- Guides one end of a sprung roller that presses on a bridge stay. Heights count from the rod's seat.
- Seat: a flat floor, with an M6 screw that reaches 11 mm up into the rod.
- A coil spring stands round it: 25 mm inside, 85 mm long when free, 58 mm as fitted, 25 N/mm.
- A slider 20 mm high rests on the spring, with a dry bush of 10.02 mm bore. It must be stopped 10 mm above and 10 mm below its fitted place. An 18 mm washer, 1.6 mm thick, forms the upper stop.
- The fitter must be able to draw the slider down from the free spring, and let it off again, with an M6 × 25 screw.
- Side load: up to 250 N along the stay, 52 mm above the seat.
- Outdoors, in rain; 18 a year.

Both stops can be part of the rod itself, so it is one stepped piece turned from 303 stainless, which cuts freely and needs no coating under the dry bush.

- The foot is 15 mm across and 48 mm high. Its shoulder stops the slider 10 mm below the fitted 58 mm, and it clears the spring by 5 mm all round.
- The stem is 9.94 mm and ends at 88 mm. A washer there stops the top of the slider 10 mm above its fitted place.
- With the spring free, the slider's top is at 105 mm. Through the washer, a 25 mm screw reaches down to 81.6 mm, so 6.4 mm of thread holds before the spring takes load. The top thread is 25 mm deep to swallow that screw when it is tight.
- The side load tips the foot with 250 N × 52 mm = 13 N m. Over the 7 mm from the axis to the foot's chamfer, that is 1,860 N on the M6 screw below.

The model, in FreeCAD:

```python
"""Guide rod."""

import FreeCAD as App
import Part
from FreeCAD import Vector

ROD_D = 10
ROD_FOOT_D = 15
SPRING_L = 58
ROD_TOP_THREAD = 25
DROOP, BUMP = 10, 10  # the rollers' travel toward the stay and away from it
SLIDER_H = 20
METRIC = {3: (0.5, 3.4, 5.5, 2.5, 6.5), 4: (0.7, 4.5, 7, 3, 8), 5: (0.8, 5.5, 8.5, 4, 9.5), 6: (1, 6.6, 10, 5, 11), 8: (1.25, 9, 13, 6, 15), 10: (1.5, 11, 16, 8, 18)}
POINT = 0.3  # height of a drill's point, per diameter
LEAD_IN = 0.5


def spun(*outline):
    """A solid of revolution about z, from (radius, height) corners."""
    points = [Vector(r, 0, z) for r, z in outline]
    face = Part.Face(Part.makePolygon(points + points[:1]))
    return face.revolve(Vector(0, 0, 0), Vector(0, 0, 1), 360)


def tapped(size, depth, spare=3):
    """A blind thread; the tap drill goes some pitches deeper."""
    core = size - METRIC[size][0]
    end = depth + spare * METRIC[size][0]
    return spun((0, 0), (size / 2, 0), (size / 2, -depth), (core / 2, -depth), (core / 2, -end), (0, -end - POINT * core))


def stepped_rod(foot, top):
    r = (ROD_D - 0.06) / 2
    rod = spun((0, 0), (ROD_FOOT_D / 2 - LEAD_IN, 0), (ROD_FOOT_D / 2, LEAD_IN), (ROD_FOOT_D / 2, foot - LEAD_IN), (ROD_FOOT_D / 2 - LEAD_IN, foot),
               (r, foot), (r, top - LEAD_IN), (r - LEAD_IN, top), (0, top))
    return rod.cut(tapped(6, 13).rotated(Vector(0, 0, 0), Vector(1, 0, 0), 180))


top = SPRING_L + SLIDER_H + DROOP
rod = stepped_rod(SPRING_L - BUMP, top)
rod = rod.cut(tapped(6, ROD_TOP_THREAD).translated(Vector(0, 0, top)))

result = rod
Part.show(result)
```
